A pin is needed for an upright tail joint in a toy, 50,000 a year, pushed in from below by hand or a small press. Measured up from the underside of the outer link, it passes a 2.55 mm hole from 0 to 3.4 mm, an inner link with 2.7 mm holes between 4.4 and 49.4 mm, and a 2.47 mm hole from 49.7 to 52.8 mm. Both links are ABS. It must stay fixed in the outer link while the inner one swings 10° each way, and carry a child's pull of 50 N. It must not stand out at the top or rust indoors.

Pushed in from one side, the pin needs a stop at that side and a point at the other. That is a headed pin, and cold heading makes it from wire with almost no waste. Soft C10C steel is strong enough, even when a pull at the tail's tip falls almost wholly on one end of the pin: 50 N / 4.9 mm² = 10 MPa in shear, and with at most 4 mm between the middles of the two links' holes, 50 N x 4 mm / 1.53 mm³ = 130 MPa in bending. It yields at about 200 MPa. Zinc plating keeps rust away.

The shank is 2.5 mm across and 52.5 mm long, so it fills the upper hole and ends 0.3 mm below its top. The point narrows by 0.35 mm a side, to find that hole from below. The head, 4.5 mm across and 0.8 mm high, rests on the underside. A knurl just under it bites into the lower hole last, so it scrapes no other bore. A plain shank would be 0.05 mm loose in that hole, so the knurl's 16 ridges stand 0.1 mm proud of it: 2.7 mm across, they sink 0.075 mm into the ABS all round. They run over the 3 mm next to the head and end 0.4 mm inside the hole.

CAD program (CadQuery, mm):

```python
"""Second tail pin."""

import math
import cadquery as cq

TAIL_PINS = (79, 105, 131, 157)  # y of the upright tail joints
TAIL = {66: (16, 72, 123), 105: (12.5, 79, 123), 131: (10, 86.5, 123), 157: (7, 95.5, 123)}  # y: half width, bottom and top under the bands

AXLE_D = 2.5
RIM = 4
TAIL_WALL = 1.6
TAIL_PLAY = (1.3, 1.2, 1.1, 1.2)  # between nose and band
TAIL_PAD = 1.5
PIN_HEAD = (4.5, 0.8)
PIN_KNURL = (AXLE_D + 0.2, 3, 16)  # across its ridges, length from the head, number of ridges


def tail_size(y):
    (y0, a), (y1, b) = next((pair for pair in zip(TAIL.items(), list(TAIL.items())[1:]) if y < pair[1][0]), list(TAIL.items())[-2:])
    return [p + (q - p) * (y - y0) / (y1 - y0) for p, q in zip(a, b)]


def band_top(k):
    return tail_size(TAIL_PINS[k])[2] + TAIL_PLAY[k] + TAIL_WALL


def tail_pin_z(k):
    """Under a pin's head, and its point."""
    grow = TAIL_PLAY[k] + TAIL_WALL
    foot = tail_size(TAIL_PINS[k] - RIM)[1] - 1.1 * grow - TAIL_PAD / 2
    return foot, foot + math.floor(2 * (band_top(k) + TAIL_PAD - foot)) / 2


def tail_pin_profile(k):
    (foot, tip), (head, high), r = tail_pin_z(k), PIN_HEAD, AXLE_D / 2
    return [(0, -high), (head / 2 - 0.5, -high), (head / 2, 0.4 - high), (head / 2, 0), (r, 0), (r, tip - foot - 0.6), (r - 0.35, tip - foot), (0, tip - foot)]


def tail_pin_knurl():
    """Ridges along the shank next to the head, which bite into the lower hole."""
    across, length, count = PIN_KNURL
    radii, start = (across / 2, AXLE_D - across / 2), -PIN_HEAD[1] / 2  # crests, and roots inside the shank; it starts inside the head
    angles = [math.pi * i / count for i in range(2 * count)]
    star = [(radii[i % 2] * math.cos(a), radii[i % 2] * math.sin(a)) for i, a in enumerate(angles)]
    return cq.Workplane("XY").workplane(offset=start).polyline(star).close().extrude(length - start)


k = 1

pin = (
    cq.Workplane("XZ")
    .polyline(tail_pin_profile(k))
    .close()
    .revolve(360, (0, 0), (0, 1))
    .union(tail_pin_knurl())
)

result = pin
```
